Three pillars hold a fixed friction plate at a set distance from the electromagnet of a holding brake. A moving steel plate slides along them.

Per pillar, heights from the magnet's pole face:
- Between pole face and fixed plate lie the moving plate, 2.9 mm, a friction disc, 3.0 mm, and a free stroke of 0.2 mm.
- An M2 screw runs through it into the magnet and may pull with 900 N.
- The moving plate pushes sideways with 8.4 N, between 0 and 3.1 mm. Its holes will be reamed to suit.
- Pillars stand 19.75 mm from the axis; the disc's rim is at 17.5 mm.
- They stand on a magnet pole, across the working gap. Flux that takes this way is lost to the pull.

Make 36,000 a year.

A plain steel pillar would bridge the working gap and bleed off flux, so this one is stainless steel 304, which is hardly magnetic when annealed.

Its length sets the brake's stroke: 2.9 + 3.0 + 0.2 = 6.1 mm. An error in length is an error in a gap of only 0.2 mm, so both ends are ground after forming.

A short tube in these numbers is formed cold from wire and pierced, with far less waste than turning. Cold forming makes 304 partly magnetic, so the tubes are bright annealed at about 1,050 °C and cooled quickly before their ends are ground. The 2.2 mm bore clears the M2 screw. With 3.6 mm outside, the wall is 0.7 mm and the end face 6.4 mm²; the screw's 900 N makes 141 MPa, below the steel's yield of about 205 MPa. The outside also stays 0.45 mm clear of the friction disc's rim. It is a plain cylinder, since the moving plate slides on it.

The part in CadQuery (millimetres):

```python
"""Brake spacer."""

import cadquery as cq

plate_hole = 2.2
brake_gap = 0.2
armature_t = 2.9
lining_t = 3
spacer_d = 3.6
spacer_h = brake_gap + armature_t + lining_t

inner_d = plate_hole
outer_d = spacer_d
height = spacer_h

tube = cq.Workplane("XY").circle(outer_d / 2).circle(inner_d / 2).extrude(height)

result = tube
```
